- Spacer between a tractor's rounded nose and the steel fork that carries its front scanner.
- Nose: steel skin rolled to a radius of 880 mm about a near-upright axis.
- Fork: flat foot, 103 mm wide and 100 mm high, standing 38 mm out from the nose's foremost line.
- Two M6 screws clamp fork, spacer and nose together, 30 mm above and below the centre, with 3 kN each.
- A scanner lead passes through the centre. Grommets in skin and fork have lips up to 24 mm across.
- Rain, sun and the odd knock.
- 40 a year, and no budget for a mould.

One face is flat and the other follows an 880 mm cylinder. Milled from solid this wastes most of the block, and a mould is ruled out, so I print it in PA12 powder. The process lets me hollow it from behind.

The shell is 150 × 98 mm, with 4 mm walls and a 5 mm front. It is wider than the fork's foot, so the load reaches the skin over a broad outline. The walls' rear edges are cut to the nose's curve and close against it all round, but for a drain: a notch in the middle of the lower wall's rear edge, 8 mm wide and 5 mm deep. Without it, rain that seeps in could stand over 30 mm deep, up to the lead's grommet in the skin.

Nylon creeps under a screw, so the clamping must not pass through the thin front alone. Two solid posts, 20 mm across with 7 mm holes, run from fork to skin. At 3 kN each carries 3,000 / 276 = 11 MPa, which PA12 stands. The central hole is 26 mm, so that the fork's grommet doesn't keep its foot from lying flat.

CAD program (FreeCAD, mm):

```python
"""Scanner plinth. The origin lies on the nose's foremost line, midway between the screws; z points out of the nose, y up."""

import FreeCAD as App
import Part
from FreeCAD import Vector

CLEAR = {3: 3.4, 4: 4.5, 5: 5.5, 6: 6.6, 8: 9, 10: 11, 12: 13.5, 16: 17.5}  # clearance holes of metric screws
SIDES = (-1, 1)
NOSE_R = 880
LEAD_HOLE = 20
PLINTH = (150, 98, 38)
PLINTH_SCREW = 30


def drill(points, d, depth):
    """Cutters for holes that go down from the points."""
    return [Part.makeCylinder(d / 2, depth, Vector(x, y, z - depth)) for x, y, z in points]


def boss(points, d, high):
    """Round bosses that stand on the points."""
    return [Part.makeCylinder(d / 2, high, Vector(*p)) for p in points]


def block(x, y, z):
    """A block between limits."""
    return Part.makeBox(x[1] - x[0], y[1] - y[0], z[1] - z[0], Vector(x[0], y[0], z[0]))


wide, high, deep = PLINTH
plinth = block((-wide / 2, wide / 2), (-high / 2, high / 2), (-6, deep))
plinth = plinth.makeFillet(4, [e for e in plinth.Edges if e.BoundBox.ZLength > 1])
plinth = plinth.cut(block((4 - wide / 2, wide / 2 - 4), (4 - high / 2, high / 2 - 4), (-6, deep - 5)))
plinth = plinth.multiFuse(boss([(0, s * PLINTH_SCREW, -6) for s in SIDES], 20, deep + 2)).removeSplitter()

nose = Part.makeCylinder(NOSE_R + 0.05, 2 * high)
nose.Placement = App.Placement(Vector(0, -high, -NOSE_R), App.Rotation(Vector(1, 0, 0), -90))
plinth = plinth.cut(nose)

plinth = plinth.cut(block((-4, 4), (-high / 2 - 1, 5 - high / 2), (-6, 5)))  # drain in the lower wall
for hole in drill([(0, s * PLINTH_SCREW, deep) for s in SIDES], CLEAR[6] + 0.4, 50):
    plinth = plinth.cut(hole)
for hole in drill([(0, 0, deep)], LEAD_HOLE + 6, 10):
    plinth = plinth.cut(hole)

result = plinth.removeSplitter()
Part.show(result)
```
